Design the fitting that joins a drone's landing leg to its skid. Both are carbon tubes, 20 mm outside with a 1 mm wall, and their axes cross at right angles. From that crossing the leg's square end is 14 mm away, while the skid runs straight through. The skid has a 3.1 mm rivet hole on the side away from the leg. The leg leans 22.5° from upright, and the skid's axis is 19 mm above the ground. A foam sleeve on the skid starts 43 mm from the crossing. A hard landing pushes up with 184 N. The leg must be removable, but the skid need not be. Expect grit, ash and wet grass; 240 are needed each year.

Two tubes with different needs set the shape. The skid is permanent, so its bore is 20.3 mm, which leaves 0.15 mm of glue all round. A rivet from below keeps it from turning or sliding if the bond fails. The leg comes out for repair, so its bore is 20.1 mm and is clamped by one M4 screw across a slit lug.

The body is milled from 6061 and anodised. Round the skid it is 26 mm across and 26 mm long. Its radius of 13 mm, plus the rivet head, stays about 5 mm above the ground, and it ends well short of the foam.

The leg stands on a floor nearly 4 mm thick above the skid's bore, so a landing presses metal on tube and does not depend on the clamp. The collar grips 30 mm of leg, with a wall of nearly 2 mm that the screw can close.

The model, in CadQuery:

```python
"""Skid tee. Origin: where the leg's axis meets the skid's. The leg lies along z, not plumb, the skid lies along y, and +x is outboard."""

from math import cos, radians, sin
import cadquery as cq

M4_CLEAR = 4.5
LEAD_IN = 0.5
CLAMP_PLAY = 0.1
BOND_GAP = 0.15                      # glue line on each side of a tube that is ground to 0.05
RIVET_HOLE = 3.1
SLIT = 1
LEG_D = 20
BOSS_D, LUG_W, LUG_X, LUG_L, PINCH_X = 24, 12.8, 21.5, 12, 17
SAW_D, SAW_X = 63, 33                # the saw that slits the leg clamps, and where it stops
FITTING_W, GRIP_L = 26, 30
TEE_FLOOR = FITTING_W / 2 + 1


def polar(r, angles):
    return [(r * cos(radians(a)), r * sin(radians(a))) for a in angles]


def leg_collar(z, length):
    lug = cq.Workplane("XY", origin=(0, 0, z)).box(LUG_X, LUG_W, length, centered=(False, True, False))
    return (
        cq.Workplane("XY", origin=(0, 0, z))
        .circle(BOSS_D / 2)
        .extrude(length)
        .union(lug)
        .edges("|Z")
        .edges("<X")
        .fillet(5.5)
    )


def pinch(z_screw, z_saw):
    """Saw cut and screw hole of a leg clamp."""
    saw = cq.Workplane("XZ", origin=(SAW_X, 0, z_saw)).circle(SAW_D / 2).extrude(SLIT / 2, both=True)
    screw = cq.Workplane("XZ", origin=(PINCH_X, 0, z_screw)).circle(M4_CLEAR / 2).extrude(LUG_W, both=True)
    return saw.union(screw)


LEG_SEAT, SKID_SEAT = LEG_D + CLAMP_PLAY, LEG_D + 2 * BOND_GAP
TEE_MOUTH = TEE_FLOOR + GRIP_L
TEE_PINCH = TEE_MOUTH - LUG_L / 2

r = FITTING_W / 2
profile = (
    cq.Sketch()
    .circle(r)
    .polygon([(-r, 0), *polar(r, [-31]), (LUG_X, r - 2), (LUG_X, r), (-r, r), (-r, 0)])
    .clean()
)

result = (
    cq.Workplane("XZ")
    .placeSketch(profile)
    .extrude(r, both=True)
    .union(leg_collar(r, TEE_MOUTH - r))
    .cut(cq.Workplane("XY", origin=(0, 0, TEE_MOUTH)).circle(LEG_SEAT / 2).extrude(-GRIP_L))
    .cut(cq.Workplane("XZ").circle(SKID_SEAT / 2).extrude(FITTING_W, both=True))
    .cut(cq.Workplane("XY").circle(RIVET_HOLE / 2).extrude(-FITTING_W))
    # the leg's bore lies between the lug's fillets and the boss in radius
    .faces(">Z").edges(cq.selectors.RadiusNthSelector(1)).chamfer(LEAD_IN)
    .faces("<Y or >Y").edges(cq.selectors.RadiusNthSelector(0)).chamfer(LEAD_IN)
    .cut(pinch(TEE_PINCH, TEE_MOUTH - 4))
)
```
